- Carries a camera that looks straight down, with its zoom lens hanging below it, above a chamber's lens opening.
- Datum: the lens axis, and the top of the plate round the opening.
- Below: an upright steel flange, its rear face 48 mm behind the axis, with two M4 threads 40 mm apart, 14 mm up.
- Above: the camera's rear face, 34 mm behind the axis, with two M4 threads 40 mm apart, 140 mm up. The camera's underside is at 118 mm.
- Between them: the lens body, 64 mm square with rounded corners that reach 42 mm from the axis. It spans 36 to 106 mm in height. The lens screws into the camera, and its thread may stop at any angle.
- Weight of camera, lens and filters: 0.75 kg, centred on the axis. The lens should stay upright under it.
- Screws are reached from behind. Ventilated cabinet, rooms at 10 to 35 °C.
- 800 a year.

A straight plate against the camera's back would stand 34 mm from the axis, where the lens's corners, at 42 mm, would strike it at some angles of the thread. The stand therefore rises 48 mm behind the axis, 6 mm clear of the corners, and cranks forward by 14 mm only above the lens body.

It is 5052-H32 aluminium sheet, 64 mm wide and 3 mm thick, laser-cut and bent twice by 45°. Four 4.5 mm holes take M4 screws from behind.

The weight is 0.75 × 9.81 = 7.4 N, at 49.5 mm from the middle of the sheet. Across the lower holes that gives 7.4 × 49.5 / ((64 − 9) × 3² / 6) = 4.4 MPa, so strength does not set the thickness. Stiffness does: a 2 mm sheet would lean (3/2)³ = 3.4 times as far and take the picture with it.

CAD program (build123d, mm):

```python
"""Camera stand, placed as in its cabinet: the lens axis is at x = 0, y = AXIS_Y, and the top of the plate round the opening at z = CAP_Z."""

from math import copysign
from build123d import *

UP = (0, 0, 1)
BACK = (0, 1, 0)
SIDES = (-1, 1)
CUT = Mode.SUBTRACT
UNDER = (Align.CENTER, Align.CENTER, Align.MAX)
T = 1.5
BEND = 2 * T  # outside radius of the steel flange's fold
M4_CLEAR = 4.5
CEILING = 391
DECK = CEILING + T
AXIS_Y = 138  # the optical axis
TOWER = 90
TOWER_H = 115
CAP_Z = DECK + TOWER_H + T
STAND_Y = AXIS_Y + TOWER / 2 + BEND  # clear of the lens's corners at any turn of its thread
FILTER_Z, RING_H, LENS_H, CAMERA, STAND_T = CAP_Z + 7, 7, 97, (68, 68, 45), 3
CAMERA_Z = FILTER_Z + 2 * RING_H + LENS_H


def at(point, way=UP, along=None):
    """A seat at that point, whose z looks the given way."""
    return Plane(point, x_dir=along, z_dir=way).location


STAND_SCREWS = [at((s * 20, STAND_Y + STAND_T, CAP_Z + 14), BACK) for s in SIDES]
CAMERA_SCREWS = [at((s * 20, AXIS_Y + CAMERA[1] / 2 + STAND_T, CAMERA_Z + 22), BACK) for s in SIDES]


def bent(plane, middle, start, end, t=T, radius=None):
    """Sheet folded along its middle line, from start to end along the plane's axis."""
    way = copysign(1, sum(plane.z_dir))
    with BuildPart() as sheet:
        with BuildSketch(plane.offset(way * start)):
            with BuildLine():
                FilletPolyline(*middle, radius=radius or 1.5 * t)
            trace(line_width=t)
        extrude(amount=way * (end - start))
    return sheet.part


def drill(seats, d, depth=8):
    with Locations(*seats):
        Cylinder(d / 2, depth, align=UNDER, mode=CUT)


low, high = STAND_Y + STAND_T / 2, AXIS_Y + (CAMERA[1] + STAND_T) / 2
with BuildPart() as stand:
    add(bent(Plane.YZ, [(low, CAP_Z + 2), (low, CAMERA_Z + 4 - (low - high)), (high, CAMERA_Z + 4), (high, CAMERA_Z + 40)], -32, 32, t=STAND_T))
    drill(STAND_SCREWS + CAMERA_SCREWS, M4_CLEAR)

result = stand.part
```
